At the tail of a drone, one bracket must hold two antennas. Origin: on the floor plate, midway between two round posts; distances in mm.

- The posts are 6 across and 35 tall, at 17.6 to either side. The bracket is pushed down over them without screws and must not rattle.
- A deck 2.5 thick then lies on the posts and reaches 8.5 behind them. Its tail is forked on the centre line: the gap is 14 wide 10.5 ahead of the posts, 18 wide 2.5 behind them and 33 wide at the end.
- Two 5.3 battery leads rise side by side on the centre line, 4.5 ahead of the posts.
- Video antenna: 153 long, 11 g, leaning 20 to 35 degrees aft. Its jack has an 11 long 1/4-36 thread, a hexagonal flange 8 across flats and 2 thick, and a 2 thick nut. The antenna's plug needs 5 of thread.
- Receiver antenna: a level crosswise rod of soft TPE, 4 across in its middle 30, with a 3.4 stub pointing forward. It goes in and out by hand.
- Both cables come from the front.
- 1,000 a year.

A sloping jack seat, upright post holes and snap clips point in different directions. A mould would need slides for them, so at 1,000 a year I print it, in PETG, which is tough enough for clips.

The post holes are 6.4 mm wide. Three ribs in each reach 0.2 mm into the post, to take up the play, and once printed they are reamed to 5.9 mm, which leaves a grip of 0.05 mm. Ribs of 0.04 mm, left as printed, would be too little: a printed hole can stray by 0.1 mm a side, which would leave up to 0.06 mm of play, and the bracket would rattle. Ribs of 0.2 mm still reach 0.1 mm in at the worst, so the reamer always has something to cut. A step in the top receives the deck, and a channel between the posts stays open for the battery leads.

The jack seat leans 27 degrees. Of the 11 mm thread, the nut takes 2 and the plug 5, which leaves 4 mm; the panel is 3.5 mm. A hexagonal pocket, 8.3 mm across flats, stops the jack from turning when the antenna is screwed on.

Behind, a low tray ends in two clips. Their 3.8 mm seats grip the 4 mm rod, and their 3.2 mm mouths keep it in; the clips are short and stiff, so it is the soft rod that gives way as it passes. Two cheeks 3.6 mm apart centre the stub.

The model, in CadQuery:

```python
"""Tail holder. X to starboard, y forward, z up; the origin lies on the floor plate, on the centre line, 176.5 mm ahead of the posts."""

import math
import cadquery as cq

PLATE_T = 2.5
DECK_GAP = 35
TAIL_POSTS = (17.6, -176.5)
POST_D = 6
CORNER_R = 1.5
TAIL_UPPER = [(20, -170.5), (22.8, -173), (20, -190), (18, -199), (14.5, -203.5)]
TAIL_LOWER = [(20, -170.5), (22.8, -173), (21.3, -181.5), (15, -190.5), (10.5, -214.7)]
TAIL_ROOM = [(9.5, -169), (9.5, -180), (6, -188)]
TAIL_HOLLOW, TAIL_HOLLOW_Z = [(9, -179), (17, -182.5), (17, -186), (6, -186)], (15, 33)
POST_PLAY, POST_RIB, POST_RIB_GRIP = 0.2, 1.2, 0.2  # three ribs in each hole grip the standoff; as printed, before they are reamed to 5.9
TAIL_CAP = [(21, -185), (16.5, -185.4), (8.7, -179.2)]
TAIL_STEP_H, TAIL_RIDGE_Y, TAIL_WALL_Y = 13, -190, -197.5
ANTENNA_LEAN, SEAT_Y, BOSS_W, BOSS_H, SIDE_SEAT_X = 27, -197, 12.6, 3, 13
SMA_HOLE_D, SMA_POCKET_D, SMA_PANEL = 6.5, 10.5, 3.5  # SMA bulkhead, 1/4-36
SMA_AF = 8
SMA_FLANGE = 2
TRAY_T, TRAY_WINDOW_Y, CLIP_T, CLIP_H, CLIP_MOUTH, CLIP_SEAT_D = 2.4, -204.7, 2.6, 9.5, 3.2, 3.8
TIE_HOLE_AT, TIE_HOLE = (-193.7, 9.5), (5.4, 3.4)
DIPOLE_AT = (-208.5, 5.5)
DIPOLE_D = 4
CHEEK, CHEEK_GAP = (1.8, 2.4, 7.5), 3.6  # two cheeks beside the dipole's stub keep it centred
LEAD_IN = 0.3


def both(*places):
    """Each place, and its twin on the port side."""
    return [(side * x, y) for x, y in places for side in ((1, -1) if x else (1,))]


def whole(half):
    """An outline from its starboard half."""
    return [*half, *((-x, *rest) for x, *rest in reversed(half) if x)]


def antenna_seat():
    """The sloping top of the tail holder, at the middle antenna hole."""
    lean = math.radians(ANTENNA_LEAN)
    drop = (TAIL_RIDGE_Y - SEAT_Y) * math.tan(lean)
    return cq.Plane((0, SEAT_Y, DECK_GAP + PLATE_T - drop), (1, 0, 0), (0, -math.sin(lean), math.cos(lean)))


seat, top, end = antenna_seat(), DECK_GAP + PLATE_T, TAIL_LOWER[-1][1]

holder = cq.Workplane("XY").workplane(offset=TAIL_STEP_H).polyline(whole(TAIL_UPPER)).close().extrude(top - TAIL_STEP_H)

# the top plate's tail lies in this step
step = (
    cq.Workplane("XY")
    .workplane(offset=DECK_GAP)
    .polyline(whole([(30, TAIL_ROOM[0][1]), (30, TAIL_CAP[0][1]), *TAIL_CAP]))
    .close()
    .extrude(PLATE_T)
)
slope = cq.Workplane(seat).box(60, 40, 10, centered=(True, True, False))
boss = (
    cq.Workplane(seat)
    .placeSketch(cq.Sketch().rect(BOSS_W, 14).vertices().fillet(CORNER_R))
    .extrude(BOSS_H, both=True)
)
lower = cq.Workplane("XY").polyline(whole(TAIL_LOWER)).close().extrude(TAIL_STEP_H)
holder = holder.cut(step).cut(slope).union(boss).union(lower)

# the back leans out over the tray; the tray's walls rise to two clips
back = (
    cq.Workplane("YZ")
    .polyline([
        (TAIL_WALL_Y, TAIL_STEP_H),
        (TAIL_UPPER[-1][1], 28),
        (end - 1, 28),
        (end - 1, 5),
        (end + 1, 5),
        (end + 3, CLIP_H),
        (DIPOLE_AT[0] + 4, CLIP_H),
        (DIPOLE_AT[0] + 5, 7),
        (TAIL_WALL_Y, 7),
    ])
    .close()
    .extrude(30, both=True)
)
tray = whole([(TAIL_LOWER[-2][0] - 1.3 - CLIP_T, TAIL_WALL_Y), (TAIL_LOWER[-1][0] - CLIP_T, end - 1)])
tray_room = cq.Workplane("XY").workplane(offset=TRAY_T).polyline(tray).close().extrude(TAIL_STEP_H - TRAY_T)
# the window in the tray's floor
window = (
    cq.Workplane("XY")
    .polyline(tray)
    .close()
    .extrude(TRAY_T)
    .intersect(cq.Workplane("XY", origin=(0, TRAY_WINDOW_Y, 0)).box(60, 20, TRAY_T, centered=(True, False, False)))
)
holder = holder.cut(back).cut(tray_room).cut(window)

cheek_y = DIPOLE_AT[0] + (DIPOLE_D + CHEEK[1]) / 2 + 0.2
cheeks = (
    cq.Workplane("XY")
    .pushPoints(both(((CHEEK_GAP + CHEEK[0]) / 2, cheek_y)))
    .box(*CHEEK, centered=(True, True, False))
)
holder = (
    holder.union(cheeks)
    .edges("|Y")
    .edges(cq.selectors.BoxSelector(
        (-CHEEK_GAP / 2 - 0.01, cheek_y - CHEEK[1], CHEEK[2] - 0.01),
        (CHEEK_GAP / 2 + 0.01, cheek_y + CHEEK[1], CHEEK[2] + 0.01),
    ))
    .chamfer(0.7)
)

clip_seat = cq.Workplane("YZ", origin=(0, *DIPOLE_AT)).circle(CLIP_SEAT_D / 2).extrude(30, both=True)
clip_mouth = (
    cq.Workplane("YZ", origin=(0, DIPOLE_AT[0], DIPOLE_AT[1] + CLIP_H / 2))
    .rect(CLIP_MOUTH, CLIP_H)
    .extrude(30, both=True)
)
# lead-in
clip_lead_in = (
    cq.Workplane("YZ", origin=(0, DIPOLE_AT[0], CLIP_H))
    .polyline([(-CLIP_MOUTH / 2, -1.4), (CLIP_MOUTH / 2, -1.4), (CLIP_MOUTH / 2 + 0.7, 0), (-CLIP_MOUTH / 2 - 0.7, 0)])
    .close()
    .extrude(30, both=True)
)
tie_hole = (
    cq.Workplane("YZ", origin=(0, *TIE_HOLE_AT))
    .placeSketch(cq.Sketch().rect(*TIE_HOLE).vertices().fillet(1.2))
    .extrude(30, both=True)
)
holder = holder.cut(clip_seat).cut(clip_mouth).cut(clip_lead_in).cut(tie_hole)

room = cq.Workplane("XY").polyline(whole(TAIL_ROOM)).close().extrude(top)
holder = holder.cut(room)

ribs = (
    cq.Workplane("XY")
    .polarArray((POST_D + POST_RIB) / 2 - POST_RIB_GRIP, 90, 360, 3)
    .circle(POST_RIB / 2)
    .extrude(top)
)
post_hole = cq.Workplane("XY").circle(POST_D / 2 + POST_PLAY).extrude(top).cut(ribs)
# lead-in
post_lead_in = cq.Workplane(
    obj=cq.Solid.makeCone(POST_D / 2 + POST_PLAY + LEAD_IN, POST_D / 2 - LEAD_IN, POST_PLAY + 2 * LEAD_IN)
)
for x, y in both(TAIL_POSTS):
    holder = holder.cut(post_hole.translate((x, y, 0))).cut(post_lead_in.translate((x, y, 0)))

hollow = (
    cq.Workplane("XY")
    .workplane(offset=TAIL_HOLLOW_Z[0])
    .polyline(whole(TAIL_HOLLOW))
    .close()
    .extrude(TAIL_HOLLOW_Z[1] - TAIL_HOLLOW_Z[0])
)
# the dipole's cable and its U.FL plug pass here
cable_hole = (
    cq.Workplane("XZ", origin=(0, TAIL_ROOM[-1][1] + 1, DIPOLE_AT[1] - 0.8))
    .circle(1.8)
    .extrude(TAIL_ROOM[-1][1] - TAIL_WALL_Y + 2)
)
holder = holder.cut(hollow).cut(cable_hole)

sma_hole = cq.Workplane(seat).workplane(offset=BOSS_H).circle(SMA_HOLE_D / 2).extrude(-10)
sma_pocket = (
    cq.Workplane(seat)
    .workplane(offset=BOSS_H - SMA_PANEL - SMA_FLANGE)
    .circle(SMA_POCKET_D / 2)
    .extrude(-50)
)
# keeps the jack from turning with the antenna
sma_hex = (
    cq.Workplane(seat)
    .workplane(offset=BOSS_H - SMA_PANEL)
    .polygon(6, (SMA_AF + 2 * 0.15) / math.cos(math.radians(30)))
    .extrude(-SMA_FLANGE)
)
side_holes = cq.Workplane(seat).pushPoints(both((SIDE_SEAT_X, 0))).circle(SMA_HOLE_D / 2).extrude(-14)
holder = holder.cut(sma_hole).cut(sma_pocket).cut(sma_hex).cut(side_holes)

result = holder
```
